300 a year: the solid stop that a robot's forearm carries into the buffers of its elbow.

Measure from the elbow axis and from the mounting pad's face, which is square to that axis. The pad is Ø48, centred 88 mm from the axis, on an aluminium casting that can be tapped up to 16 mm deep. The fixed housing beside it has a groove round the axis, from radius 62 down to a floor at radius 47, lying from 2 mm below the pad's face to 17 mm above it; on the near side the housing reaches only to radius 55. A rubber buffer, 15 mm square and 25 mm long, sits at each end of the groove, with its inner end 144.5° from the middle. Contact must come at 138° of swing either way.

In a crash the buffer pushes with about 8 kN at radius 54.5. The part is outside, in coolant splash, where hands can reach it.

Everything lies in one plane, so this is a flat profile. I laser cut it from 15 mm S355 plate, which leaves 2 mm to the groove's far side, then drill, tumble and paint it.

The tooth takes the 6.5° to each side that contact at 138° leaves. Its tip stops just under 2 mm off the groove's floor, and its flanks are radial, so they meet the buffers squarely. At the root it is 14.5 mm wide: 8 kN on a lever of 9.5 mm gives about 145 MPa.

Below the tooth the plate widens to 44 mm, with large rounded corners, and sits on the pad under four M6 screws on Ø30. The blow acts 33.5 mm from their centre and puts about 6 kN on the worst screw. That is more than friction holds, so in a hard crash the dog may shift within its holes and load the screws in shear, at about 300 MPa. Class 12.9 screws bear that.

The model, in CadQuery:

```python
"""Elbow dog. The origin is the centre of the pad's face; its tooth points along +y, at the elbow's axis, which crosses y = 88."""

import math
import cadquery as cq

CLEARANCE = {2.5: 2.9, 3: 3.4, 4: 4.5, 5: 5.5, 6: 6.6, 8: 9}


def polar(radius, angle):
    return radius * math.cos(math.radians(angle)), radius * math.sin(math.radians(angle))


ELBOW_D = 124
ELBOW_BUFFER = 15  # square, and as high as the groove is deep
ELBOW_STOP_DOG = 6.5  # half its angle
ELBOW_DOG_D, ELBOW_DOG_T, ELBOW_DOG_Z, ELBOW_DOG_PLAY = 44, 15, 88, 2

tip, root = (polar(r, ELBOW_STOP_DOG) for r in (ELBOW_D / 2 - ELBOW_BUFFER + ELBOW_DOG_PLAY, ELBOW_D / 2 + ELBOW_DOG_PLAY))
flank = [(tip[1], ELBOW_DOG_Z - tip[0]), (root[1], ELBOW_DOG_Z - root[0]), (ELBOW_DOG_D / 2, ELBOW_DOG_D / 3), (ELBOW_DOG_D / 2, -ELBOW_DOG_D / 2)]

piece = (
    cq.Workplane("XY")
    .polyline(flank[::-1] + [(-x, y) for x, y in flank])
    .close()
    .extrude(ELBOW_DOG_T)
)
piece = piece.edges("|Z and <Y").fillet(ELBOW_DOG_D / 3)
piece = piece.edges("|Z").filter(lambda e: e.Center().y > 0).fillet(2)
piece = (
    piece.faces(">Z")
    .workplane(origin=(0, 0, ELBOW_DOG_T))
    .polarArray(30 / 2, 45, 360, 4)
    .hole(CLEARANCE[6])
)

result = piece
```
